A small quadcopter has four folding arms, each split level at height 26.5. Design the upper half, one shape for all four corners. Millimetres from the pivot axis, x towards the rotor, heights from the floor.

- Pivot boss of the body: 5.9 across at 26.5, 5.8 at 30.9. A thrust ring, 7 to 9 across, lies above it at 30.95.
- Body's stop: 18° wide, from radius 9.1 outwards, up to 27.5, centred 118° from the open arm; travel 124°.
- Lower half: 1.4 x 5 thread-forming screw from below at (27, 0), through the frame's flat tail, whose top is at 26.5; the screw's tip is at 29.5; pockets at x 24.9 to 29.1, outside y ±4.8.
- Drive, already in place: gear 21.1 across at x 49, heights 33.1 to 35.1; pinion 4.1 across at x 37; their frame up to 31.9, within 12 of the rotor's axis or 5.1 of the pinion's; two of its ribs, y ±1.9 to ±2.7, run on to x 26, up to 29.5.
- Gear cap: rests at 34.3; barbs from y ±12.05 to ±12.55 hook under 33.4.
- Guard tongue: 16.8 wide, heights 24.9 to 28.9, key to 29.6.
- Folded, the next pod's axis is 30 away: the front arms turn the full 124°, and the rear ones click in at 114°. Pushed on to 124°, a rear arm brings it to 28.
- Lift 0.61 N at x 49.
- 400,000 yearly.

Because the gears are already in place, this half has to come down over them. I open the pod's top to 24.4 mm for the 21.1 mm gear and add a 9.4 mm opening over the pinion. The 0.9 mm rim left round them has its underside at 33.4, where the cap's barbs hook. The pod is 28 mm across, which clears its folded neighbour by 2 mm; if a rear arm is pushed on past its click to the stop, the two pods just touch.

One shape for four corners needs symmetry, so there is a stop lug on each side of the root: one works open, the other at the full 124°, which is 10° past where the rear arms click in.

Lift bends the arm with 0.61 x 49 = 30 N·mm, and landings with more. Two keys, 4 mm long, reach 2.4 mm below the joint into the lower half's pockets, so that the halves bend as one. The pivot bore follows the boss's taper with 0.1 mm of play.

It is injection moulded in ABS with 0.9 mm walls. A window in the pod's end takes the guard's tongue and key.

The model, in CadQuery:

```python
"""Arm top."""

from math import acos, cos, degrees, radians, sin, tan
import cadquery as cq

WALL, THICK = 0.9, 1  # the arm's wall, and the thickness of the keys and their ribs
DRAFT = 1
INSIDE_ROUND, ROOT_ROUND = WALL / 2, 0.25  # between two walls, and at the root of a rib or boss
FAR = 130  # beyond every piece
SMALL_PILOT = 1.1
SMALL_BOSS = 3.2
ARM = 49
FOLD = 124
PIVOT_D = 6
PIVOT_PLAY = 0.1
STOP_AT, STOP_HALF, LUG_R, LUG_WIDE = 180 + FOLD / 2, 9, 10.2, 11  # degrees about the pivot; the lugs' radius
SLIT = 1
ARM_BOTTOM, ARM_SEAM, ARM_TOP, ARM_LEAN = 22.7, 26.5, 30.9, 2
ROOT_R, NECK_HALF, ARM_CHAMFER = 8.8, 7.4, 0.8
POD_R, LOBE_R, POD_TOP, POD_MOUTH, LOBE_MOUTH = 14, 6.4, 34.3, 12.2, 4.7
POD_ROUND = 0.4
GUARD_HALF, GUARD_LOW, GUARD_HIGH = 8.7, 24.9, 29  # socket for a propeller guard
GUARD_KEY_HALF, GUARD_KEY_RISE = 3.5, 0.8
LOBE_COLLAR = (0.75, 1.5)  # the blend at the lobe's foot: wide and high
ARM_SCREW = (27, 0)
ARM_KEY_X, ARM_KEY_Y, ARM_KEY_DEEP = (25, 29), 4.8, 2.4  # keys that make the two halves bend as one
MODULE = 0.3
PINION_TEETH = 11
GEAR_TEETH = 69
CENTRES = MODULE * (PINION_TEETH + GEAR_TEETH) / 2
MOTOR_X = ARM - CENTRES
LEAD_IN = 0.3


def polar(r, angle, about=(0, 0)):
    return (about[0] + r * cos(radians(angle)), about[1] + r * sin(radians(angle)))


def slope(angle):
    return tan(radians(angle))


def disc(d, at=(0, 0)):
    return cq.Workplane("XY").moveTo(*at).circle(d / 2)


def arc_slot(about, r, middle, arc, wide):
    a0, a1 = middle - arc / 2, middle + arc / 2
    inner, outer = r - wide / 2, r + wide / 2
    return (
        cq.Workplane("XY")
        .moveTo(*polar(outer, a0, about))
        .threePointArc(polar(outer, middle, about), polar(outer, a1, about))
        .threePointArc(polar(wide / 2, a1 + 90, polar(r, a1, about)), polar(inner, a1, about))
        .threePointArc(polar(inner, middle, about), polar(inner, a0, about))
        .threePointArc(polar(wide / 2, a0 - 90, polar(r, a0, about)), polar(outer, a0, about))
        .close()
    )


def drafted(sketch, start, end, angle=DRAFT):
    """The sketch, true to size at height start, narrowing by angle toward height end."""
    solid = sketch.extrude(abs(end - start), taper=angle)
    return (solid if end > start else solid.mirror("XY")).translate((0, 0, start))


def post(at, d, root, tip, angle=DRAFT):
    """A round boss that measures d at its tip."""
    return drafted(disc(d + 2 * abs(tip - root) * slope(angle), at), root, tip, angle)


def rib(x0, x1, y0, y1, root, tip):
    """A rib or block that has these sizes at its tip."""
    grow = abs(tip - root) * slope(DRAFT * 0.6)
    plan = (
        cq.Workplane("XY")
        .moveTo((x0 + x1) / 2, (y0 + y1) / 2)
        .rect(abs(x1 - x0) + 2 * grow, abs(y1 - y0) + 2 * grow)
    )
    return drafted(plan, root, tip, DRAFT * 0.6)


def hole(at, d, start, end):
    return drafted(disc(d, at), start, end, 0)


def lead_in(at, d, z, way):
    """The chamfer at the mouth of a bore that runs from z upward (1) or downward (-1)."""
    return drafted(disc(d + 2 * LEAD_IN, at), z, z + way * 1.5 * LEAD_IN, 45)


def beam_body(inset, end):
    """The arm between root and pod, from the seam to height end; with an inset, its hollow, which starts a little past the seam."""
    start = ARM_SEAM - (inset > 0)
    r, half = ROOT_R - inset, NECK_HALF - inset
    side = polar(r, degrees(acos((r - half) / MOTOR_X)))
    plan = (
        cq.Workplane("XY")
        .moveTo(*side)
        .threePointArc((-r, 0), (side[0], -side[1]))
        .lineTo(MOTOR_X + 4, -half)
        .lineTo(MOTOR_X + 4, half)
        .close()
    )
    corners = drafted(plan, start, end, ARM_LEAN).edges(">Z").edges("not >X")
    return corners.fillet(INSIDE_ROUND) if inset else corners.chamfer(ARM_CHAMFER)


def lug(end):
    """A rib on the root, which meets the shell's stop."""
    first = STOP_AT + STOP_HALF + 0.1
    corners = [polar(ROOT_R - 0.7, first), polar(LUG_R, first), polar(LUG_R, first + LUG_WIDE), polar(ROOT_R - 0.7, first + 1.4 * LUG_WIDE)]
    return drafted(cq.Workplane("XY").polyline(corners).close(), ARM_SEAM, end, DRAFT * 0.6)


def arm_top_body(inset=0):
    start = ARM_SEAM - (inset > 0)
    body = beam_body(inset, ARM_TOP - inset)
    for x, r in ((ARM, POD_R), (MOTOR_X, LOBE_R)):
        pod = drafted(disc(2 * (r - 1.06 * inset), (x, 0)), start, POD_TOP - inset)
        body = body.union(pod.edges(">Z").fillet(INSIDE_ROUND if inset else POD_ROUND))
    if not inset:
        (wide, high), low = LOBE_COLLAR, ARM_TOP - ARM_CHAMFER - 0.1
        collar = (
            cq.Workplane("XZ", origin=(MOTOR_X, 0, 0))
            .polyline([(0, low), (LOBE_R + wide, low), (LOBE_R + wide - 0.05, ARM_TOP + 0.2), (LOBE_R - 0.2, low + high + 0.2), (0, low + high + 0.2)])
            .close()
            .revolve(360, (0, 0, 0), (0, 1, 0))
        )
        body = body.union(collar)
    return body


def guard_socket():
    lean, key = 0.2, GUARD_HIGH + GUARD_KEY_RISE
    half = [(GUARD_HALF - lean, GUARD_LOW), (GUARD_HALF, ARM_SEAM), (GUARD_HALF - lean, GUARD_HIGH), (GUARD_KEY_HALF + 1.2, GUARD_HIGH), (GUARD_KEY_HALF, key)]
    return (
        cq.Workplane("YZ", origin=(ARM + 9, 0, 0))
        .polyline([*half, *[(-y, z) for y, z in reversed(half)]])
        .close()
        .extrude(FAR - ARM - 9)
    )


def pivot_sleeve(root):
    """The arm's bearing on the shell's boss."""
    return post((0, 0), PIVOT_D + 2 * WALL + 0.3, root, ARM_SEAM)


def pivot_bore(mouth):
    """It follows the boss's taper through both halves, and has a lead-in at that height."""
    d = PIVOT_D - 0.2 + PIVOT_PLAY
    bore = post((0, 0), d, ARM_BOTTOM, ARM_TOP, DRAFT * 0.6)
    return bore.union(lead_in((0, 0), d + 2 * (ARM_TOP - mouth) * slope(DRAFT * 0.6), mouth, 1))


stop_lug = lug(ARM_TOP - ARM_CHAMFER)
top = (
    arm_top_body()
    .union(stop_lug)
    .union(stop_lug.mirror("XZ"))
    .cut(arm_top_body(WALL))
    .cut(guard_socket())
)

# pivot sleeve and screw boss, rounded into the ceiling
ceiling = ARM_TOP - WALL
top = (
    top.union(pivot_sleeve(ARM_TOP - WALL / 2))
    .union(post(ARM_SCREW, SMALL_BOSS, ARM_TOP - WALL / 2, ARM_SEAM))
    .edges(cq.selectors.BoxSelector((-5, -5, ceiling - 0.1), (ARM_SCREW[0] + 2, 5, ceiling + 0.1), boundingbox=True))
    .fillet(ROOT_ROUND)
)

# keys
keys = rib(*ARM_KEY_X, ARM_KEY_Y, ARM_KEY_Y + THICK, ARM_TOP - WALL / 2, ARM_SEAM - ARM_KEY_DEEP)
for x, way in zip(ARM_KEY_X, (1, -1)):
    keys = keys.union(rib(x + way * 0.1, x + way * (0.1 + THICK), ARM_KEY_Y + 0.5, NECK_HALF - 0.2, ARM_TOP - WALL / 2 - 0.1, ARM_SEAM))
top = top.union(keys).union(keys.mirror("XZ"))

top = top.cut(pivot_bore(ARM_SEAM)).cut(hole(ARM_SCREW, SMALL_PILOT, ARM_SEAM, ARM_TOP - WALL))
top = top.cut(hole((ARM, 0), 2 * POD_MOUTH, POD_TOP - WALL, POD_TOP)).cut(hole((MOTOR_X, 0), 2 * LOBE_MOUTH, POD_TOP - WALL, POD_TOP))
for side in (1, -1):
    top = top.cut(drafted(arc_slot((MOTOR_X, 0), LOBE_R + 1.5, 180 + side * 22, 16, SLIT), ARM_TOP - WALL, ARM_TOP, 0))

result = top
```
